This piece mounts a gearmotor on top of a bearing housing, above a driven shaft that already runs in its own two bearings. Heights are from the housing's top face, which is 80 mm across, with a 39.5 mm bore and four M8 bolts on a 60 mm circle; their washers are 16 mm wide. The gearhead is 32 mm across, has a 16 mm pilot, 2 mm long, and four M3 threads on a 26 mm circle. Its shaft, 20 mm long, must end at −13. The driven shaft's 20 mm head turns with its top at −1. The motor must be free to shift by about 0.2 mm sideways until the shafts are joined, and then hold 3 N m. Five a year are enough.

A 20 mm shaft that ends at −13 puts the gearhead's face at +7. Solid steel 7 mm thick would leave the M3 heads hanging beside the turning head, only 0.2 mm away, so I turn a hat: a 3 mm plate, 80 mm across, with a boss 4 mm higher. A 35 mm recess from below leaves 3 mm under the gearhead. The screw heads sit inside it, 2.1 mm above the driven shaft.

The boss is 42 mm across, which leaves 1 mm to the M8 washers.

A tight spigot would force the motor off the driven shaft's line. Mine is 39 mm in the 39.5 mm bore, so it floats 0.25 mm each way, and the 9 mm bolt holes allow that. Once the shafts are joined, the M8 bolts fix it by friction. The gearhead's pilot, in contrast, fits closely in a 16.1 mm bore. Mild steel is stiff enough at 3 mm and cheap as bar.

The model, in FreeCAD:

```python
"""Motor adapter."""

import math
import FreeCAD as App
import Part
from FreeCAD import Vector

bolt_circle = 60
bolt_hole = 9
m3_hole = 3.4
edge = 0.5
face_circle = 26
flange_t = 3
flange_bore = 16.1
housing_d = 80
cavity_d = 39.5
adapter_t, adapter_boss_d, adapter_boss_h = 3, 42, 4
adapter_float = 0.25  # each way, so that the motor centres itself on the driven shaft
adapter_recess_d, adapter_spigot_d, adapter_spigot_len = 35, cavity_d - 2 * adapter_float, 2.5


def drum(d, z0, z1, x=0, y=0):
    """A cylinder along z."""
    return Part.makeCylinder(d / 2, z1 - z0, Vector(x, y, z0))


def rims(shape, *places):
    """The circular edges about the z axis at the given (diameter, z)."""
    circles = [e for e in shape.Edges if isinstance(e.Curve, Part.Circle) and math.hypot(e.Curve.Center.x, e.Curve.Center.y) < 1e-4]
    return [e for e in circles if any(abs(2 * e.Curve.Radius - d) < 1e-3 and abs(e.Curve.Center.z - z) < 1e-3 for d, z in places)]


def polar_holes(d, circle, start=0):
    """Four through holes, evenly spaced on a circle."""
    angles = [math.radians(start + 90 * i) for i in range(4)]
    return [drum(d, -adapter_spigot_len - 1, top + 1, circle / 2 * math.cos(a), circle / 2 * math.sin(a)) for a in angles]


top = adapter_t + adapter_boss_h
adapter = drum(housing_d, 0, adapter_t)
adapter = adapter.fuse(drum(adapter_boss_d, 0, top))
adapter = adapter.fuse(drum(adapter_spigot_d, -adapter_spigot_len, 0)).removeSplitter()
adapter = adapter.cut(drum(adapter_recess_d, -adapter_spigot_len - 1, top - flange_t))
adapter = adapter.cut(drum(flange_bore, -adapter_spigot_len - 1, top + 1))  # takes the gearhead's pilot
adapter = adapter.removeSplitter()
adapter = adapter.makeChamfer(edge, rims(adapter, (housing_d, 0), (housing_d, adapter_t), (adapter_boss_d, top), (flange_bore, top), (adapter_spigot_d, -adapter_spigot_len)))
for hole in polar_holes(bolt_hole, bolt_circle):
    adapter = adapter.cut(hole)
for hole in polar_holes(m3_hole, face_circle, 45):  # the usual face of a 32 mm gearhead: four M3 on 26
    adapter = adapter.cut(hole)

result = adapter
Part.show(result)
```
